Please design the floor plate of a loudspeaker stand. Datum: the plate's centre, y to the rear.

A 50 × 100 mm column (long side along y) stands on it, centred at y = 20. An M8 screw comes up from below at that point. Two 5 mm dowels point down 2.5 mm from the column at y = -18 and y = 58; dowels and holes each keep to a 0.15 mm position zone.

Four M8 × 1.25 studs screw into the plate as feet. Normally their full thread ends flush with its top, and its underside is 29 mm above the floor. The owner may run each one 2 mm down, and three threads must still hold.

Everything but the plate, speaker included, weighs 11.2 kg with its centre 650 mm above the floor. It mustn't overbalance at 10 degrees. The front pair of feet carries up to 240 N. Limits: 250 × 360 mm, 4 kg. Living rooms, matt black, 2,000 a year.

The tilt sets the width and the feet set the thickness. I use S235 steel, because weight this low helps: 225 × 325 × 6 mm is 3.4 kg and brings the common centre of mass down to about 506 mm.

The feet sit 15 mm from the edges, 195 mm apart sideways, so it tips at atan(97.5 / 506) = 10.9 degrees.

A stud run 2 mm down keeps 4 mm of thread, or 3.2 turns; 5 mm plate would keep 2.4. Bending is mild: 240 N × 117.5 mm from front feet to column, over only 50 mm of width, gives 94 MPa.

The outline is laser cut with 15 mm corner radii. The M8 holes are drilled and tapped, the screw gets a 9 mm hole and the dowels 5.3 mm, whose 0.15 mm of radial play about covers both position zones. Both rims have a 0.5 mm chamfer. The plate is powder coated with its threads and dowel holes masked.

The part in FreeCAD (millimetres):

```python
"""Base plate."""

import FreeCAD as App
import Part
from FreeCAD import Vector

THREAD = 8
CLEARANCE = 9
EDGE_BREAK = 0.5  # chamfer round the plate, above and below
BASE_W, BASE_D, BASE_T, BASE_R = 225, 325, 6, 15
SPIKE_INSET = 15
SPIKE_SPAN = (BASE_W - 2 * SPIKE_INSET, BASE_D - 2 * SPIKE_INSET)
COLUMN_Y = 20
PIN_D = 5
PIN_SPAN = 76
PIN_HOLE_D = PIN_D + 0.3


def is_upright(edge):
    return abs(edge.Vertexes[0].Z - edge.Vertexes[-1].Z) > 1e-6


def hole(x, y, diameter):
    return Part.makeCylinder(diameter / 2, BASE_T + 2, Vector(x, y, -1))


plate = Part.makeBox(BASE_W, BASE_D, BASE_T, Vector(-BASE_W / 2, -BASE_D / 2, 0))
plate = plate.makeFillet(BASE_R, [e for e in plate.Edges if is_upright(e)])
plate = plate.makeChamfer(EDGE_BREAK, [e for e in plate.Edges if not is_upright(e)])

holes = [
    hole(x * SPIKE_SPAN[0] / 2, y * SPIKE_SPAN[1] / 2, THREAD)
    for x in (-1, 1)
    for y in (-1, 1)
]
holes.append(hole(0, COLUMN_Y, CLEARANCE))  # for the lower screw
holes.append(hole(0, COLUMN_Y - PIN_SPAN / 2, PIN_HOLE_D))
holes.append(hole(0, COLUMN_Y + PIN_SPAN / 2, PIN_HOLE_D))

result = plate.cut(holes)
Part.show(result)
```
